The bone of a robot finger, from knuckle to middle joint. Knuckle axis along x, finger along z, palm toward -y.

- Knuckle: a 3 mm shaft turns with the part. A bevel wheel lies on its face x = 3, on two 1.5 mm pins, R3, at 162° and 234° from y toward z. A fixed bush ends at x = -3.1. Torque 0.77 N m.
- A fixed pin at y 0.8, z 4.3, coming from -x, is 3 mm thick, but 2 mm within 1 mm of the middle. It must stop the finger 2° outside 0 to 90°.
- From it a 1 mm link, with a 0.6 mm lead beside it, runs to the next segment, whose 7 mm wide, R5.75 tongue turns on a 2 mm pin at z = 47.
- A second link pulls with 310 N on a 2 mm pin at y 1.2, z 50.2.
- A shell, 16 mm wide outside, slides over; M1.6 side screws at z = 26.

400 a year, indoors.

Link and lead must run down the middle of the bone, so I mill it from 11.5 mm bar and slit it 2 mm wide from the back. Both can then be laid in from behind. A bridge on the palm side, about 0.9 mm thick, ties the halves. Near the hub the slot is 0.7 mm shallower, because the hub's outline cuts into the bridge there.

The hub is 6 mm wide, 0.1 clear of the fixed bush, so its two cheeks are 2 mm each. They hold a pressed shaft and two pins with only 0.76 mm of wall between them. One cheek has the curved notch for the fixed pin, and the notch's ends are the stops: at full torque the pin strikes with 0.77 / 0.00437 = 176 N. For these thin, struck walls I choose stainless 303 over aluminium.

At the far end a fork with a 7.2 mm gap takes the tongue. Flats make the bone 10 mm wide there, which leaves 1.4 mm cheeks. The second link's pin bears on them with 310 / (2 x 2 x 1.4) = 55 MPa.

CAD program (build123d, mm):

```python
"""Finger first core."""

import math
from functools import cache
from build123d import *

FIRST_L = {"finger": 47, "long": 53, "little": 36, "thumb": 34}
KNUCKLE_RANGE = 90
THUMB_RANGE = 70
OVERRUN = 2  # from the controller's limit to the hard stop, at both ends of each driven joint
CORE_D, CORE_W = 11.5, 10
HUB_R, HUB_W, NECK_AT = 5, 6, 6.6
FORK_GAP = 7.2
FORK_DEPTH = 6.6
CHEEK_R = {"middle": 5.2, "end": 4.4}  # by joint
SLOT_W, BRIDGE = 2, 0.9  # the slot is open at the back
SAW_R, HUB_BRIDGE, HUB_RUN_OUT = 20, 1.6, 12  # the slot is shallower where the hub's outline cuts into the bridge
SLOT_END = {"hub": 4.7, "tongue": 6.3, "tip": 7}
FLATS_FROM = {"finger": 18, "long": 18, "little": 18, "thumb": 12}
PIN_SEAT = 2
SHAFT_SEAT = 2.98
NOTCH_PLAY, LEAD_IN, PIN_LEAD_IN = 0.2, 0.3, 0.15
KNUCKLE_ANCHOR, MIDDLE_ANCHOR = (0.8, 4.3), (1.2, 3.2)
ANCHOR_D = 3  # the anchor pin's body; only its journal is as thin as the other pins
SPRING_WIRE = 0.3
SPRING_L = 17
HOOK_PIN, TIP_HOOK, BACK_HOOK_Y = (1, 6), (2.3, -1.7), 3.8
STUD_D = 1.5
STUD_R = 3
STUD_HALF = 36
STUD_WAY = 198
FIRST_SCREWS = {"finger": (0, 26), "long": (0, 26), "little": (0, 23), "thumb": (1.6, 18)}  # y, z
LOW = (Align.CENTER, Align.CENTER, Align.MIN)


def polar(radius, angle):
    return radius * math.cos(math.radians(angle)), radius * math.sin(math.radians(angle))


def along_x(x, y, z, way=1):
    return Pos(x, y, z) * Rot(0, 90 * way, 0)


def cross_hole(y, z, diameter, x0=-10, x1=10):
    return along_x(x0, y, z) * Solid.make_cylinder(diameter / 2, x1 - x0)


def lead_in(place, diameter, size=LEAD_IN):
    """The chamfer at a bore's mouth; place points out of the bore."""
    return place * Pos(0, 0, -size) * Solid.make_cone(diameter / 2, diameter / 2 + size, size)


def pin_seat(y, z, width):
    """A pin's reamed hole, chamfered on the flank that it is pressed in from."""
    with BuildPart() as seat:
        add(cross_hole(y, z, PIN_SEAT))
        add(lead_in(along_x(width / 2, y, z), PIN_SEAT, PIN_LEAD_IN))
    return seat.part


def back_hook(length):
    """(y, z) of the pin that holds the spring's near end, in the core before an end joint."""
    span = SPRING_L - HOOK_PIN[0] - 2 * SPRING_WIRE
    return BACK_HOOK_Y, length + TIP_HOOK[1] - math.sqrt(span ** 2 - (BACK_HOOK_Y - TIP_HOOK[0]) ** 2)


def slab(sketch, x0, x1):
    """A side view (y, z) drawn out from x0 to x1."""
    with BuildPart() as body:
        extrude(Plane.YZ.offset(min(x0, x1)) * sketch, abs(x1 - x0), dir=(1, 0, 0))
    return body.part


def slot(end, length=None):
    """What the slitting saw takes: a cut into the joint end and, for a link's whole length, one along the back."""
    with BuildSketch() as cut:
        with Locations((0, SLOT_END[end] - SAW_R)):
            Circle(SAW_R)
        if length:
            start = HUB_RUN_OUT if end == "hub" else -SAW_R
            with Locations((HUB_BRIDGE - CORE_D / 2, -SAW_R), (BRIDGE - CORE_D / 2, start)):
                Rectangle(2 * CORE_D, length + 2 * SAW_R, align=Align.MIN)
            with Locations((BRIDGE - CORE_D / 2 + SAW_R, start)):
                Circle(SAW_R)
    return slab(cut.sketch, -SLOT_W / 2, SLOT_W / 2)


def fork(length, joint):
    """What is cut away to leave two cheeks round the joint at z = length."""
    with BuildSketch() as ends:
        with Locations((0, length)):
            Rectangle(2 * CORE_D, CORE_D, align=(Align.CENTER, Align.MIN))
            Circle(CHEEK_R[joint], mode=Mode.SUBTRACT)
            with Locations((-CORE_D, 0), (CORE_D, 0)):
                Rectangle(2 * (CORE_D - CHEEK_R[joint]), 2 * FORK_DEPTH)
    with BuildPart() as cut:
        with Locations((0, 0, length - FORK_DEPTH)):
            Box(FORK_GAP, 2 * CORE_D, 2 * CORE_D, align=LOW)
        add(slab(ends.sketch, -CORE_D, CORE_D))
        add(pin_seat(0, length, CORE_W))
        if joint == "middle":
            add(pin_seat(MIDDLE_ANCHOR[0], length + MIDDLE_ANCHOR[1], CORE_W))
        else:
            add(cross_hole(*back_hook(length), HOOK_PIN[0]))
    return cut.part


def flats(width, z0, z1):
    with BuildPart() as cut:
        with Locations(*[(way * (width + CORE_D) / 2, 0, z0) for way in (1, -1)]):
            Box(CORE_D, 2 * CORE_D, z1 - z0, align=LOW)
    return cut.part


def notch(anchor, diameter, swing):
    """The way of an anchor pin through a core that swings so far; its ends are the hard stops."""
    radius, start, half = math.hypot(*anchor), math.degrees(math.atan2(anchor[1], anchor[0])), (diameter + NOTCH_PLAY) / 2
    beyond = OVERRUN - math.degrees(NOTCH_PLAY / 2 / radius)
    first, middle, last = (polar(radius, start - turn) for turn in (-beyond, swing / 2, swing + beyond))
    with BuildSketch() as way:
        with BuildLine(mode=Mode.PRIVATE) as arc:
            ThreePointArc(first, middle, last)
        SlotArc(arc.wire(), 2 * half)
        Polygon((first[0], first[1] + half), first, middle, last, (last[0], last[1] - half), (CORE_D, last[1] - half), (CORE_D, first[1] + half), align=None)
    return way.sketch


def stud_points():
    return [polar(STUD_R, STUD_WAY + way * STUD_HALF) for way in (1, -1)]


@cache
def first_core(kind):
    length, side = FIRST_L[kind], -1 if kind == "thumb" else 1
    joint = "end" if kind == "thumb" else "middle"
    with BuildSketch() as hub:
        Circle(HUB_R)
        Rectangle(2 * HUB_R, NECK_AT, align=(Align.CENTER, Align.MIN))
        with Locations((0, NECK_AT)):
            Rectangle(2 * CORE_D, length + CORE_D, align=(Align.CENTER, Align.MIN))
    with BuildPart() as core:
        with Locations((0, 0, -HUB_R - 1)):
            Cylinder(CORE_D / 2, length + HUB_R + CHEEK_R[joint] + 2, align=LOW)
        add(slab(hub.sketch, -CORE_D, CORE_D), mode=Mode.INTERSECT)
        for way in (1, -1):  # the hub's faces run out into the neck at 45 degrees
            with BuildSketch(Plane.XZ):
                Polygon(*[(way * x, z) for x, z in ((HUB_W / 2, -CORE_D), (HUB_W / 2, NECK_AT), (HUB_W / 2 + 5, NECK_AT + 5), (HUB_W / 2 + 5, -CORE_D))][::-way], align=None)
            extrude(amount=CORE_D, both=True, mode=Mode.SUBTRACT)
        add(flats(CORE_W, FLATS_FROM[kind], length + CORE_D), mode=Mode.SUBTRACT)
        add(fork(length, joint), mode=Mode.SUBTRACT)
        add(slot("hub", length), mode=Mode.SUBTRACT)
        add(slab(notch(KNUCKLE_ANCHOR, ANCHOR_D, THUMB_RANGE if kind == "thumb" else KNUCKLE_RANGE), 0, -side * CORE_D), mode=Mode.SUBTRACT)
        add(cross_hole(0, 0, SHAFT_SEAT), mode=Mode.SUBTRACT)
        add(lead_in(along_x(side * HUB_W / 2, 0, 0, side), SHAFT_SEAT), mode=Mode.SUBTRACT)
        for y, z in stud_points():
            add(cross_hole(y, z, STUD_D), mode=Mode.SUBTRACT)
        add(cross_hole(*FIRST_SCREWS[kind], 1.6), mode=Mode.SUBTRACT)  # M1.6
    return core.part


result = first_core('finger')
```
